An oil-flooded screw compressor needs its driving rotor. A motor turns it at 3,530 rpm; it drives a second rotor directly, and together they compress air to 8.6 bar. Heights z start at the discharge casing's face and run toward the motor.

- Housing: bore 140.16 mm, end wall at z 215.4, shaft holes 57.3 mm.
- Second rotor: axis 99 mm away, six left-hand flutes twisting 250° in 215 mm, edges rounded 1.9 mm about a 54 mm pitch radius, for 0.1 mm of play between the flanks.
- Discharge end: two 50×90×20 bearings, 4 mm apart, from z -25 outward, then a 14 mm M50×1.5 nut. Room ends at z -88.5.
- Motor end: 50 mm bearing at z 235 to 255, 45 mm sleeve to 290, 42 mm hub at 296 to 352 with a 12×8×50 key.
- Torque 100 N m, peak 230; about 6 kN radially at the discharge bearings.
- Oil up to 110 °C.
- 300 a year, on general-purpose lathes, mills and grinders.

The rotor has to seal against a six-fluted partner and carry 230 N m. Pitch radii of 45 and 54 mm call for five lobes, and the partner's 250° of twist becomes 250 × 6/5 = 300°, right-handed. The lobes measure 140 mm across, which leaves 0.08 mm to the bore. Each trailing flank is the path that a 2 mm edge sweeps, so the partner's 1.9 mm edge follows it all along at 0.1 mm, and the oil seals that gap.

It is one piece of C45: turned, ground on its seats and tips, and milled on the lobes. Without a profile grinder the flanks stay as milled, and rotors are matched in pairs. The 57 mm shaft lands lie well below the 86 mm root circle, so the cutter runs out freely at both ends.

Toward the motor the seats step down from 50 to 45 and 42 mm, so bearing and sleeve slide freely to their places. Beside the keyseat a 37 mm circle remains: 16 × 230,000 / (π × 37³) = 23 MPa.

CAD program (build123d, mm):

```python
"""Male rotor."""

import cmath
import math
from build123d import *

MALE_LOBES, FEMALE_LOBES, CENTRES, MALE_R, ROOT_ROUND = 5, 6, 99, 70, 2
PITCH_R = CENTRES * MALE_LOBES / (MALE_LOBES + FEMALE_LOBES)
FEMALE_PITCH_R = CENTRES - PITCH_R
TIP_ROUND, LEADING_CENTRE = 3, (38, -8)  # the leading flank's centre: radius, angle
ROTOR_L = 215
WRAP = 300
END_PLAY = 0.05
HOUSING_L = 260
CASING_WALL = 25
NU210 = (50, 90, 20)
SPACER_L = 4
LOCK_NUT_H = 14
INLET_BEARING_Z = 235
SHOULDER = 7
SEAT_FIT = 0.02
UNDERCUT = (2, 0.4)
CENTRE_HOLE = 8
LEAD_IN = 1
SLEEVE_BORE = 45
DRIVE_D, DRIVE_KEY = 42, (12, 8, 50, 5)  # DIN 6885: width, height, length, depth in the shaft
MOTOR_SHAFT_L = 110
HUB_L = 56
HUB_GAP = 28
BELL_L = 230
MOTOR_Z = HOUSING_L + BELL_L
SHAFT_END = MOTOR_Z - MOTOR_SHAFT_L - HUB_GAP
CUT = Mode.SUBTRACT
Y = Vector(0, 1, 0)
Z = Vector(0, 0, 1)


def outline(*corners, plane=Plane.XY):
    """A polygon; a corner with a third number is rounded to that radius."""
    with BuildSketch(plane) as sketch:
        Polygon(*[corner[:2] for corner in corners], align=None)
        for u, v, radius in (corner for corner in corners if len(corner) == 3):
            fillet(sketch.vertices().sort_by_distance((u, v, 0))[0], radius)
    return sketch.sketch


def turned(*profile, x=0, mode=Mode.ADD):
    """A profile of (radius, z), revolved about z or its parallel at x."""
    revolve(outline(*profile, plane=Plane.XZ.shift_origin((x, 0, 0))), Axis((x, 0, 0), Z), mode=mode)


def handover():
    """Close to the housing's cusp the male tip meets the female lobe's round edge, which then sweeps down the trailing flank.
    Gives the direction of their common normal, the male rotor's turn at that moment, and its turn when the edge lies in the root."""
    apart, tip = TIP_ROUND + ROOT_ROUND, MALE_R - TIP_ROUND
    a, b, c = 4 * FEMALE_PITCH_R * CENTRES, apart * (CENTRES + FEMALE_PITCH_R), apart**2 + PITCH_R**2 - tip**2
    normal = -math.acos((b + math.sqrt(b**2 - a * c)) / a)
    turn = cmath.phase(PITCH_R + cmath.rect(2 * FEMALE_PITCH_R * math.cos(normal) - apart, normal))
    return normal, turn, turn + (math.pi + 2 * normal) * FEMALE_LOBES / MALE_LOBES


def trailing_flank(lobe, count=32):
    """Points of the envelope of the female lobe's edge with its play, 2 mm in all, from the root round to the tip."""
    last, _, root_turn = handover()
    normals = [(last + math.pi / 2) * math.sqrt(k / (count - 1)) - math.pi / 2 for k in range(count)]
    contacts = [PITCH_R + cmath.rect(2 * FEMALE_PITCH_R * math.cos(normal) - ROOT_ROUND, normal) for normal in normals]
    points = [contact * cmath.rect(1, ((math.pi + 2 * normal) * FEMALE_LOBES + lobe * math.tau) / MALE_LOBES - root_turn) for contact, normal in zip(contacts, normals)]
    return [(point.real, point.imag) for point in points]


def lobe_arcs():
    """The rest of a male lobe as arcs (centre, radius, first and last direction of the outward normal), in complex numbers:
    root round, tip, leading flank, root round, root land. A hollow arc has a negative radius; the root rounds are centred on the pitch circle."""
    normal, turn, root_turn = handover()
    tip, leading = complex(MALE_R - TIP_ROUND), cmath.rect(LEADING_CENTRE[0], math.radians(LEADING_CENTRE[1]))
    leading_r = abs(tip - leading) + TIP_ROUND
    spread = math.acos((PITCH_R**2 + abs(leading) ** 2 - (leading_r + ROOT_ROUND) ** 2) / (2 * PITCH_R * abs(leading)))
    behind, ahead = cmath.rect(PITCH_R, -root_turn), cmath.rect(PITCH_R, cmath.phase(leading) + spread)
    normals = [normal - turn, *map(cmath.phase, (tip - leading, ahead - leading, ahead)), math.tau / MALE_LOBES - root_turn]
    circles = [(tip, TIP_ROUND), (leading, leading_r), (ahead, -ROOT_ROUND), (0, PITCH_R - ROOT_ROUND)]
    return [(behind, -ROOT_ROUND, -root_turn, -root_turn - math.pi / 2), *((*circle, first, last) for circle, first, last in zip(circles, normals, normals[1:]))]


def male_point(centre, radius, normal, lobe):
    point = (centre + cmath.rect(radius, normal)) * cmath.rect(1, lobe * math.tau / MALE_LOBES)
    return point.real, point.imag


def along(point, arc, lobe, count=3):
    centre, radius, first, last = arc
    return [point(centre, radius, first + (last - first) * k / (count - 1), lobe) for k in range(count)]


def shaft_seat(d, shoulder, end):
    """A ground seat from its shoulder, where it is undercut, to its lead-in."""
    r, way, (wide, deep) = d / 2, math.copysign(1, end - shoulder), UNDERCUT
    return [(r - deep, shoulder), (r - deep, shoulder + way * wide), (r, shoulder + way * wide), (r, end - way * LEAD_IN), (r - LEAD_IN / 2, end)]


def centre_hole(end):
    return [(CENTRE_HOLE / 2, end), (0, end - math.copysign(CENTRE_HOLE * math.cos(math.radians(30)), end))]


def nut_thread(bearing):
    """Where the lock nut's thread starts, at the rotor's end, and where it runs into its relief."""
    face = -CASING_WALL - 2 * bearing[2] - SPACER_L
    return face - LOCK_NUT_H - 2, face - 2


def discharge_journal(bearing):
    """Sealing land, seat of the roller and thrust bearings, and the lock nut's thread."""
    r, land, (end, relief) = bearing[0] / 2, (bearing[0] + SHOULDER) / 2, nut_thread(bearing)
    turned((0, 1), (land, 1), (land, -CASING_WALL), *shaft_seat(2 * r + SEAT_FIT, -CASING_WALL, end)[:3], (r + SEAT_FIT / 2, relief + 3), (r - 1.2, relief + 3), (r - 1.2, relief),
           (r, relief), (r, end + 1), (r - 1, end), *centre_hole(end))


def inlet_journal(*seats):
    """The land and the seats (diameter, end) that follow it."""
    land, shoulders = (seats[0][0] + SHOULDER) / 2, [INLET_BEARING_Z, *(end for _, end in seats)]
    turned((0, ROTOR_L - 1), (land, ROTOR_L - 1), (land, INLET_BEARING_Z),
           *[corner for (d, end), shoulder in zip(seats, shoulders) for corner in shaft_seat(d + SEAT_FIT, shoulder, end)], *centre_hole(shoulders[-1]))


MALE_SEATS = [(NU210[0], INLET_BEARING_Z + NU210[2]), (SLEEVE_BORE, SHAFT_END - HUB_L), (DRIVE_D, SHAFT_END)]
KEYSEAT = Plane((0, DRIVE_D / 2 - DRIVE_KEY[3], SHAFT_END - HUB_L / 2), x_dir=Z, z_dir=Y)


def male_profile():
    with BuildSketch(Plane.XY.offset(END_PLAY)) as profile:
        with BuildLine():
            for lobe in range(MALE_LOBES):
                Spline(*trailing_flank(lobe))
                for arc in lobe_arcs():
                    ThreePointArc(*along(male_point, arc, lobe))
        make_face()
    return profile.sketch.face()


key_w, _, key_l, key_deep = DRIVE_KEY
with BuildPart() as rotor:
    add(Solid.extrude_linear_with_rotation(male_profile(), (0, 0, END_PLAY), (0, 0, ROTOR_L), WRAP))
    discharge_journal(NU210)
    inlet_journal(*MALE_SEATS)
    with BuildSketch(KEYSEAT):
        SlotOverall(key_l, key_w)
    extrude(amount=key_deep, mode=CUT)

result = rotor.part
```
